Needed: 20,000 a year of the sliding half of a rack rail, black, for dry rooms. It joins the rear post to a front member that carries a cabinet. Datum: x forward from the rear post's front face, y from its hole column toward the cabinet, z from mid-height.

- Post: M5 screws at y 0, z ±6.35, ±22.23 and ±38.1; each needs a thread. Height limit z ±44.45.
- Front post: 610 to 813 mm ahead.
- Front member: flat web at y 7, ending 595 mm behind the front post. Two channels along it, the upper from 44 mm and the lower from 445 mm behind that post, guide this part: open from y 7 to 10.2, 80 mm apart over their floors, with lips reaching in to z ±34.
- Two square nuts, 7 mm wide and 3.5 high, sit on this part at x 239 and 504, z 0, and bear on the web at y 7.
- Cabinet: slides past at y 13.5.
- Earth: the rail is bonded through the nuts' faces and the post screws' threads, and a braid bolts to the flange at its middle holes. These places must be bare metal.
- Loads: 436 N down at the rear nut, 207 N up at the front one; 250 N sideways anywhere on the full span.

Between the web at y 7 and the cabinet at y 13.5 there is room for a shallow hat section. A 3.5 mm nut plus 2 mm of sheet puts its broad face at y 12.5, smooth and 1 mm clear of the cabinet.

The edges step back to form runners, 78 mm over all, with 0.6 mm free on each side in the channels before coating. Rounded ends lead them in. The part is 594 mm long, which leaves 16 mm to the front post at the shortest setting.

Upright bending is light: 229 N at the post over 239 mm, on a section 78 mm high, gives about 27 MPa. The side push governs, so the steel is S355, ordered as the cold-forming grade S355MC because the bends are only 1.6 mm in radius inside. The neck into the flange is 55 mm high, because the broad face is flat for only 57. At full span I expect its two corners to yield locally under 250 N; this needs a test.

A progressive die makes the part. The flange is tapped after bending, and powder coat follows once the nuts are on. All threads, the nuts' bearing faces and a pad round the flange's middle holes are masked for it, so that the screws run in and the earth path stays bare.

The part in FreeCAD (millimetres):

```python
"""Rear member. Origin: the post's face, the front web's inner face, mid height.

x runs rearward and y away from the cabinet, both opposite to the brief's; y 0 here is the brief's y 7.
"""

import FreeCAD as App
import Part
from FreeCAD import Vector
from math import radians, sin, tan

T = 2
BEND_R = 0.8 * T                   # inside, at every bend; the front member's channels are twice this wide inside
CORNER_R = 1                       # least radius of a blanked corner
U, U_HOLE_PITCH = 44.45, 15.875
RACK_HOLES = [side * U / 2 + step * U_HOLE_PITCH for side in (-1, 1) for step in (-1, 0, 1)]
RACK_THREAD = 5
HOLE_Y = 7                         # from the web's inner face; the flanges lie between the posts
FLANGE_W, FLANGE_H = 15, 87
EAR_R = 4
EAR_TIP_R = 1.5
REAR_L = 594
REAR_H = 78                        # over the runners
NUT_H = 3.5
HAT_DEPTH = T + NUT_H              # from the web to the broad face; a pair of rails leaves 440 for a cabinet of 430 to 438
RUNNER_GAP = BEND_R - T / 2        # to the web and to the channel's lip, before coating
RUNNER_Z, JOGGLE_ANGLE = 33, 40    # where a runner turns toward the face, and how steeply
JOGGLE = HAT_DEPTH - T - RUNNER_GAP
FACE_Z = RUNNER_Z - JOGGLE / tan(radians(JOGGLE_ANGLE))
NECK_H = 55                        # of the face, where it turns into the flange
RUNNER_SETBACK = 5                 # from the flange's outer face
RUNNER_R = 2                       # leads the runners into the channels

root = T + BEND_R                  # outside radius of a bend
# The flat begins where the bend ends
REAR_FLANGE = [(root - HAT_DEPTH, NECK_H / 2, 0), (0, NECK_H / 2, CORNER_R), (0, FLANGE_H / 2, EAR_TIP_R), (FLANGE_W, FLANGE_H / 2, EAR_R)]


def outline(corners):
    """A flat outline from its corners as y, z, radius."""
    points = [Vector(0, y, z) for y, z, radius in corners]
    turns = []
    for i, (y, z, radius) in enumerate(corners):
        point = points[i]
        if not radius:
            turns.append([point])
            continue
        back = (points[i - 1] - point).normalize()
        ahead = (points[(i + 1) % len(points)] - point).normalize()
        half = back.getAngle(ahead) / 2
        reach = radius / tan(half)
        middle = point + (back + ahead).normalize() * (radius / sin(half) - radius)
        turns.append([point + back * reach, middle, point + ahead * reach])
    edges = []
    for turn, following in zip(turns, turns[1:] + turns[:1]):
        if len(turn) == 3:
            edges.append(Part.Arc(*turn).toShape())
        edges.append(Part.LineSegment(turn[-1], following[0]).toShape())
    return Part.Face(Part.Wire(edges))


def edges_along_y(shape):
    """The straight edges that run along y."""
    return [
        edge for edge in shape.Edges
        if isinstance(edge.Curve, Part.Line) and abs(edge.Curve.Direction.y) > 0.999
    ]


# Hat section
runner_y, face_y = -RUNNER_GAP - T / 2, T / 2 - HAT_DEPTH
miter = T / 2 * tan(radians(JOGGLE_ANGLE / 2))
inner = [
    (face_y + T / 2, FACE_Z - miter, BEND_R),
    (runner_y + T / 2, RUNNER_Z - miter, root),
    (runner_y + T / 2, REAR_H / 2, 0),
]
outer = [
    (face_y - T / 2, FACE_Z + miter, root),
    (runner_y - T / 2, RUNNER_Z + miter, BEND_R),
    (runner_y - T / 2, REAR_H / 2, 0),
]
section = (
    [(y, -z, r) for y, z, r in inner[::-1]] + inner
    + outer[::-1] + [(y, -z, r) for y, z, r in outer]
)
hat = outline(section).translated(Vector(-REAR_L, 0, 0)).extrude(Vector(REAR_L - RUNNER_SETBACK, 0, 0))
hat = hat.makeFillet(RUNNER_R, edges_along_y(hat))

# Neck and flange
neck_w, neck_h = 2 * (RUNNER_SETBACK - root), NECK_H + 2 * CORNER_R
neck = Part.makeBox(neck_w, T, neck_h, Vector(-RUNNER_SETBACK - neck_w / 2, -HAT_DEPTH, -neck_h / 2))
for side in (-1, 1):
    notch = Part.makeBox(
        2 * RUNNER_SETBACK, T, 2 * T,
        Vector(-RUNNER_SETBACK, -HAT_DEPTH, side * (NECK_H / 2 + T) - T),
    )
    neck = neck.cut(notch.makeFillet(CORNER_R, edges_along_y(notch)))

bend_start = Part.Face(Part.makePolygon([
    Vector(-root, -HAT_DEPTH, -NECK_H / 2),
    Vector(-root, T - HAT_DEPTH, -NECK_H / 2),
    Vector(-root, T - HAT_DEPTH, NECK_H / 2),
    Vector(-root, -HAT_DEPTH, NECK_H / 2),
    Vector(-root, -HAT_DEPTH, -NECK_H / 2),
]))
bend = bend_start.revolve(Vector(-root, root - HAT_DEPTH, 0), Vector(0, 0, 1), 90)

flange = outline([(y, -z, r) for y, z, r in REAR_FLANGE] + REAR_FLANGE[::-1]).extrude(Vector(-T, 0, 0))
for z in RACK_HOLES:
    flange = flange.cut(Part.makeCylinder(RACK_THREAD / 2, T, Vector(-T, HOLE_Y, z), Vector(1, 0, 0)))

result = hat.multiFuse([neck, bend, flange]).removeSplitter()
Part.show(result)
```
